Sheet-metal covers close both sides of a small dumper's engine bay. Each has flanges that reach in toward the tower, an upright 8 mm steel plate, and stop 4 mm short of it. We need a small fixing point under each screw position.

The flange is 2 mm thick and has a 7.5 mm hole for an M6 × 10 screw, driven from outside. The hole's centre is 19 mm from the tower's outer face. The flange must lie flat on the fixing point. The flanges slope differently, so the part has to suit any angle along the tower.

Take the worst load as one whole cover, 10 kg, shaken at 3 g on a single point: 300 N at the hole. The covers come off for service, so the thread is used often, in the wet. There are eight on a machine, 4,800 a year.

A plain tab, welded by one straight edge to the tower, can be set at whatever slope its flange has, so one part serves all eight places. It is laser-cut from 6 mm S235 and tapped M6.

The thickness comes from the thread. It gives six turns in the plate itself, with no weld nut, and the 10 mm screw still passes right through after the 2 mm flange.

The hole sits 19 mm from the welded edge, and the tab ends 12 mm beyond it. At 36 mm wide, it sees 300 N × 19 mm on 216 mm³, about 26 MPa at the weld. The width also gives the flange a broad seat and the tab a weld long enough to stay square. The two free corners are rounded to 5 mm, since hands reach in here with the cover off.

The model, in build123d:

```python
"""Cover tab. The origin is the hole's centre, halfway through the thickness; the edge welded to the tower's outer face is at x = 19."""

import math
from build123d import *

FLOOR_T = 6
TOWER_Y = 205
COVER_IN_Y = 209


def polar(centre, radius, angle):
    return centre[0] + radius * math.cos(math.radians(angle)), centre[1] + radius * math.sin(math.radians(angle))


def heading(a, b):
    return math.degrees(math.atan2(b[1] - a[1], b[0] - a[0]))


def beside(start, angle, along, off=0):
    """The place so far along a slanted line, and so far to its left."""
    return polar(polar(start, along, angle), off, angle + 90)


def contour(*circles):
    """A face whose edge runs anticlockwise round circles (x, y, r) like a belt: r < 0 is a hollow, no r a corner."""
    circles = [(*c, 0)[:3] for c in circles]
    ways = [heading(a, b) - math.degrees(math.acos((a[2] - b[2]) / math.dist(a[:2], b[:2]))) for a, b in zip(circles, circles[1:] + circles[:1])]
    edges = []
    for k, c in enumerate(circles):
        before, after, following = ways[k - 1], ways[k], circles[(k + 1) % len(circles)]
        if c[2]:
            turn = (after - before) % 360 - 360 * (c[2] < 0)
            edges.append(Edge.make_three_point_arc(*(polar(c, c[2], a) for a in (before, before + turn / 2, after))))
        edges.append(Edge.make_line(polar(c, c[2], after), polar(following, following[2], after)))
    return Face(Wire(edges))


def rounded(*corners, r=0):
    """A polygon (x, y) or (x, y, radius) with rounded corners."""
    if sum(a[0] * b[1] - a[1] * b[0] for a, b in zip(corners, corners[1:] + corners[:1])) < 0:
        corners = corners[::-1]
    circles = []
    for a, b, c in zip(corners[-1:] + corners, corners, corners[1:] + corners[:1]):
        turn = (heading(b, c) - heading(a, b) + 180) % 360 - 180
        radius = math.copysign((*b, r)[2], turn)
        circles.append((*beside(b, heading(a, b), -radius * math.tan(math.radians(turn / 2)), radius), radius))
    return contour(*circles)


def holes(d, *places):
    with Locations(*places):
        Circle(d / 2, mode=Mode.SUBTRACT)


with BuildPart() as tab:
    with BuildSketch():
        reach = COVER_IN_Y + 15 - TOWER_Y
        add(rounded((reach, -18), (reach, 18), (-12, 18, 5), (-12, -18, 5)))
        holes(6, (0, 0))
    extrude(amount=FLOOR_T / 2, both=True)

result = tab.part
```
